A hinge turns on an 8 mm shoulder screw whose shoulder is 40 mm long. A nut clamps one stack on it: a 12 mm cheek, this part, a bearing, a 10.5 mm spacer, a second bearing, this part again, and an M6 washer 12 mm across. Both bearings are 6 mm wide.

The part must press on the inner rings alone, which measure 8 to 11.5 mm in diameter, and keep cheek and washer off the outer rings. The whole stack, without the washer, should come out 41 to 42 mm long, so that the nut clamps it before the washer meets the shoulder, yet keeps its thread. Allow for 5 kN of clamping force. Two go into each robot, 4,000 a year, for use in dry rooms.

A plain ring, turned and parted off from 6061-T6 bar.

Its length follows from the stack. The other pieces add up to 12 + 6 + 10.5 + 6 = 34.5 mm. Two collars of 3.5 mm bring that to 41.5 mm, which is 1.5 mm past the shoulder. They also leave 3.5 mm between the cheek and the bearing's outer ring.

The outside is 11 mm, so the collar stays within the 11.5 mm inner ring even when it sits a little off centre. The bore is 8.1 mm, to slide over the shoulder. Both its edges have a 0.3 mm chamfer that leads the screw in.

The end faces are then 11 mm outside and 8.7 mm inside, or 36 mm². Under 5 kN they bear 140 MPa, about half the alloy's yield, so steel isn't needed.

The part in build123d (millimetres):

```python
"""Pivot collar."""

from build123d import *

UP = (Align.CENTER, Align.CENTER, Align.MIN)
COLLAR_D, COLLAR_BORE, COLLAR_L = 11, 8.1, 3.5
COLLAR_LEAD = 0.3
SPACER_NOSE = 2
length = COLLAR_L
belt = None

with BuildPart() as sleeve:
    Cylinder(COLLAR_D / 2, length, align=UP)
    if belt:
        with Locations((0, 0, SPACER_NOSE)):
            Cylinder(belt / 2, length - 2 * SPACER_NOSE, align=UP)
    Cylinder(COLLAR_BORE / 2, length, align=UP, mode=Mode.SUBTRACT)
    chamfer(sleeve.edges().filter_by(GeomType.CIRCLE).group_by(SortBy.RADIUS)[0], COLLAR_LEAD)

result = sleeve.part
```
